A plastic lead nut needs a rigid sleeve that centres it and ties it to the bracket of a moving table, under 40 N of thrust both ways and an estimated 200 N at the end stops. Lengths count from the seat of the nut's 12 mm head: the nut has an M10 x 0.5 thread up to 4.1, a plain boss of 8.57 mm from there to 9.4, and 7.6 mm fingers beyond, which must stay free to flex; it has to be locked at whatever angle its head seats. The bracket spans 9.5 to 15.5, with a bore of 10.6 mm H6, a spring of 10.4 mm outer and 9.2 mm inner diameter bears at 15, and a fixed floor lies 6.5 mm from the axis; 500 sleeves a year are wanted.

Nut and bracket are only as true as the sleeve between them, so its nose, shoulder and pilot bore are turned in one chucking, in stainless steel 303.

The body is 12 mm in diameter and 9.5 mm long, and clears the floor by 0.5 mm. Its shoulder pushes on the bracket in one direction. In the other the press fit works alone: the nose is 10.64 mm js6, so it is 0.024 to 0.046 mm tight. That it holds the 200 N is still to be tested.

The M10 x 0.5 thread holds the nut in, but doesn't centre it. The 8.6 mm bore centres its boss with 0.03 mm of clearance, and leaves 0.5 mm around the fingers. The nose's end face is the spring's seat.

A 2 mm hole through both walls at 7.7 lies over the plain boss. Two M2 x 2.5 set screws with cup points bite there, so the nut can be locked at any angle. They reach 6.8 mm from the axis, and the floor is at 6.5 mm, so the sleeve is pressed in with this hole parallel to the floor.

CAD program (FreeCAD, mm):

```python
"""Nut shell."""

import FreeCAD as App
import Part
from FreeCAD import Vector
from math import radians, tan

SMALL_BREAK = 0.2
THREAD_MOUTH = 0.1
FINE_D, FINE_PITCH = 10, 0.5  # M10 x 0.5 between lead nut and nut shell
FINE_CORE = FINE_D - FINE_PITCH
BRACKET_X = -19
BRACKET_T = 6
NUT_X = -32.3
NUT_HEAD_L = 0.8
SHELL_BORE = 8.6
BRACKET_BORE = 10.6
SHELL_X, SHELL_D = NUT_X + NUT_HEAD_L, 12
SHELL_BODY_L = BRACKET_X - BRACKET_T / 2 - SHELL_X
SHELL_NOSE_D, SHELL_L = BRACKET_BORE + 0.04, SHELL_BODY_L + BRACKET_T - 0.5  # pressed in dry; the fit alone carries the thrust toward the nut's head
SHELL_THREAD, SHELL_CORE_END = 5.3, 6.1
SHELL_LOCK_Z = 7.7


def point_length(d):
    """Length of a twist drill's 118 degree point."""
    return d / 2 / tan(radians(59))


def half_section(points):
    """The section of a turned piece from its corners, as (diameter, z)."""
    corners = [Vector(d / 2, 0, z) for d, z in points]
    return Part.Face(Part.makePolygon(corners + corners[:1]))


shell = half_section([
    (FINE_D + 2 * THREAD_MOUTH, 0), (SHELL_D - 2 * SMALL_BREAK, 0), (SHELL_D, SMALL_BREAK), (SHELL_D, SHELL_BODY_L),
    (SHELL_NOSE_D, SHELL_BODY_L), (SHELL_NOSE_D, SHELL_L - 2 * SMALL_BREAK), (SHELL_NOSE_D - 2 * SMALL_BREAK, SHELL_L),
    (SHELL_BORE, SHELL_L), (SHELL_BORE, SHELL_CORE_END + point_length(FINE_CORE - SHELL_BORE)), (FINE_CORE, SHELL_CORE_END),
    (FINE_CORE, SHELL_THREAD), (FINE_D, SHELL_THREAD), (FINE_D, THREAD_MOUTH),
]).revolve(Vector(0, 0, 0), Vector(0, 0, 1), 360)
shell = shell.cut(Part.makeCylinder(2 / 2, 2 * SHELL_D, Vector(0, SHELL_D, SHELL_LOCK_Z), Vector(0, -1, 0)))

result = shell
Part.show(result)
```
